- This part stands under the two front posts of a robot's upper tower, ties their feet together and carries the bracket of a motor that turns an arm.
- It rests on two bearers that run front to back. Their raised outer legs stand 204 mm apart.
- From the middle, and from the bearers' top: post holes for M5 are at 84 mm either side, 17 mm up. The posts' feet end 3 mm up, and their front faces lie in one plane.
- The motor bracket bolts on from the front with two M5, 17 mm either side of the middle, also 17 mm up. Its motor, 36 mm in diameter, hangs down behind this part, with its axis 49 mm behind the posts' front faces, and slides 2 mm forward while its belt is put on.
- Each post brings up to 200 N down. The motor twists its bracket about the vertical with up to 3 N m, and weighs on it with about 10 N. Its belt's two runs spread toward the arm, so at that torque they also pull the motor sideways with up to 50 N, 69 mm up, which adds to the twist. Its tight belt tips the bracket down at the rear with about 6 N m.
- Two a year, for dry rooms.

Both jobs meet in one corner: a seat under the posts, and an upright face in front of them. I use 32 x 32 x 3 mm angle in 6061-T6, sawn 204 mm long, or up to 0.5 mm less but never more, so that it fills the space between the bearers' raised legs and still goes in. Its inside corner must be square, because the posts' feet reach right into it; angle with a rounded root would hold them off their seat.

The posts stand on the flat leg, so their load goes straight down into the bearers and not through bolts. The upright leg lies against the posts' front faces and takes one M5 in each. The flat leg ends 29 mm behind those faces. At work the motor's front is at 49 - 18 = 31 mm, 2 mm clear; slid fully forward it just meets the leg, with the belt already slack. A wider angle would be in its way.

Two more 5.5 mm holes near the middle hold the motor bracket. The belt's side pull of 50 N acts 52 mm behind the upright leg's front, so the twist there is 3 + 50 x 0.052 = 5.6 N m. It becomes 5.6 / 0.034 = 165 N of push on one bolt and pull on the other. Carried to the post bolts, 168 mm apart, it bends the angle with only about 2.2 N m, or 4 MPa. The side pull also acts 52 mm above the bolts, which adds about 1 N m of bending, or 2 MPa. The belt's 6 N m, shared by both ends, twists it to about 16 MPa in shear.

All four holes lie on one line, so a single drill jig setting makes them.

The part in CadQuery (millimetres):

```python
"""Front cross angle."""

import cadquery as cq

CLEAR = {3: 3.4, 4: 4.5, 5: 5.5, 6: 6.6, 8: 9, 10: 11}  # ISO 273 medium clearance holes
WALL = 3  # stock angle, channel and most sheet
TOWER_TOP = 810
SMALL, SMALL_GAUGE = 32, 18
UPPER_X = 102
UPPER_BOLT_X = UPPER_X - SMALL_GAUGE
FOOT_BOLT_Z = 830
SUPPORT_BOLT_X = 17


def pair(half, middle=0):
    return (middle - half, middle + half)


def angle_stock(flat, upright, wall, x0, x1):
    """Angle along x with its heel on the axis: the flat leg runs along y, the upright leg along z."""
    return (
        cq.Workplane("YZ", origin=(x0, 0, 0))
        .polyline([(0, 0), (flat, 0), (flat, wall), (wall, wall), (wall, upright), (0, upright)])
        .close()
        .extrude(x1 - x0)
    )


line = FOOT_BOLT_Z - TOWER_TOP - WALL

result = (
    angle_stock(SMALL, SMALL, WALL, *pair(UPPER_X))
    .copyWorkplane(cq.Workplane("XZ"))
    .pushPoints([(x, line) for x in (*pair(UPPER_BOLT_X), *pair(SUPPORT_BOLT_X))])
    .circle(CLEAR[5] / 2)
    .cutBlind(-WALL)
)
```
